- The span of a drone's arm, from the hinge to the motor pod.
- Datum: the tube's inner end, which stands on the floor of a 30.1 mm bore, 44 mm deep.
- A two-part clamp of 30 mm bore grips it from 288 to 329 mm, and the pod's half supports it on to 338 mm. The tube must not reach past 338 mm, where the pod's cable channel begins.
- An M3 screw from each flank locates it at 14 mm. One more, at 330 mm, comes from above or below, as pods are mounted either way up.
- Thrust: 100 N at 384 mm, square to the tube.
- Cables lie inside as a loose twist that needs 24 mm of clear bore.
- Outdoors, wet; 300 a year.

Bending is worst at the socket's mouth: 100 N x (384 - 44) mm = 34 N·m. A 30 x 1 mm tube has a section modulus of 639 mm³, so the stress is 53 MPa, well below the yield of 6061-T6. The free length bends about 2 mm at the motor. The bore is 28 mm, enough for the twisted cables, and the tube weighs about 83 g.

It is stock tube, sawn to 338 mm (+0/-0.5 mm, as there is no room for a longer one in the pod) and cross-drilled 3.2 mm for the locating screws. The inner holes lie in the flanks, where thrust causes almost no bending stress. The outer pair lies above and below, but only 54 mm from the motor's axis, where the moment is small. It goes through both walls, so the same tube suits an upright or a hanging pod.

CAD program (CadQuery, mm):

```python
"""Arm tube. It runs along z from its inner end at z = 0; x points to a flank, and y up."""

import cadquery as cq

BOLT_HOLE = 3.2  # drilled, for M3 screws that bear a load across their shanks
TONGUE_X = 14
ARM_BOLT_X = 28
ARM_L = 398
TUBE_D = 30
TUBE_WALL = 1
NECK_IN = -46
LOCATOR_X = -54
TUBE_L = ARM_L + NECK_IN - TONGUE_X

ARM_TUBE_HOLES = [(ARM_BOLT_X - TONGUE_X, "YZ"), (ARM_L + LOCATOR_X - TONGUE_X, "XZ")]

part = cq.Workplane("XY").circle(TUBE_D / 2).circle(TUBE_D / 2 - TUBE_WALL).extrude(TUBE_L)
for z, plane in ARM_TUBE_HOLES:
    part = part.cut(
        cq.Workplane(plane, origin=(0, 0, z)).circle(BOLT_HOLE / 2).extrude(TUBE_D, both=True)
    )

result = part
```
